A small slip ring sits upright in the middle of a turntable. Its body stands still, and its rotor has to follow the table so that the thin leads on top never pull it round.

- Rotor end: 5 mm in diameter with two flats 4 mm apart, reaching from 0.5 to 3.5 mm above the body's top face.
- The table offers one post with an M3 thread, 31.5 mm from the centre. Its top is 1 mm above that same face.
- The leads carry plugs larger than the rotor and may already be fitted.
- The rotor must not be forced sideways.
- Torque is only the slip ring's own friction.

We need 200 a year.

A flat strip from the post to the rotor does the job, since the post's top already lies at the height of the flats. At 2 mm thick it covers 1 to 3 mm above the body, within their length.

The end is an open slot, 4.2 mm wide for the 4 mm flats. The 0.2 mm of play lets the rotor run on its own centre when the post is slightly off, and the open end lets the fork slide on from the side, past leads with plugs. A closed hole would have to go on before the plugs.

The strip is 11 mm wide, which leaves 3.4 mm on each side of the slot, far more than friction needs. A 3.4 mm hole takes the screw. It is laser cut from 304 sheet and tumbled, so no sharp edge touches the leads.

The part in FreeCAD (millimetres):

```python
"""Slip ring fork. It takes the slip ring's rotor round with the turntable, so that no wire pulls it.

The rotor's axis is at x = y = 0, and z = 0 is the strip's underside, 1 mm above the top face of the slip ring's body.
The strip is drawn along -X, and is turned about the rotor's axis to meet the post at CLIP_POST_AT.
"""

import math
import FreeCAD as App
import Part
from FreeCAD import Vector

CLEAR = {3: 3.4, 4: 4.5, 6: 6.6}  # clearance holes, by thread
SLIP_STUB = (5, 3.5)
SLIP_FLATS = 4
FORK_W, FORK_TIP, FORK_PLAY = 11, 5.5, 0.2
CLIP_POST_AT = (-30, -9.5)
PLATE_T = 2
FORK_L = math.hypot(*CLIP_POST_AT)

# The strip's outline: round at the post, with small corner radii at the tip
r = FORK_W / 2
corner = 1
mid = corner * (1 - math.sqrt(0.5))
p1 = Vector(-FORK_L, r, 0)
p2 = Vector(-FORK_L, -r, 0)
p3 = Vector(FORK_TIP - corner, -r, 0)
p4 = Vector(FORK_TIP, -r + corner, 0)
p5 = Vector(FORK_TIP, r - corner, 0)
p6 = Vector(FORK_TIP - corner, r, 0)
outline = Part.Wire([
    Part.Arc(p1, Vector(-FORK_L - r, 0, 0), p2).toShape(),
    Part.LineSegment(p2, p3).toShape(),
    Part.Arc(p3, Vector(FORK_TIP - mid, -r + mid, 0), p4).toShape(),
    Part.LineSegment(p4, p5).toShape(),
    Part.Arc(p5, Vector(FORK_TIP - mid, r - mid, 0), p6).toShape(),
    Part.LineSegment(p6, p1).toShape(),
])
fork = Part.Face(outline).extrude(Vector(0, 0, PLATE_T))

# The slot for the rotor's flats, open at the tip
slot_l = 2 * FORK_TIP + SLIP_STUB[0] + 1
slot_w = SLIP_FLATS + FORK_PLAY
slot = Part.makeBox(slot_l, slot_w, PLATE_T + 2, Vector(FORK_TIP - slot_l / 2, -slot_w / 2, -1))

# The screw hole at the post
hole = Part.makeCylinder(CLEAR[3] / 2, PLATE_T + 2, Vector(-FORK_L, 0, -1))

result = fork.cut(slot).cut(hole)
Part.show(result)
```
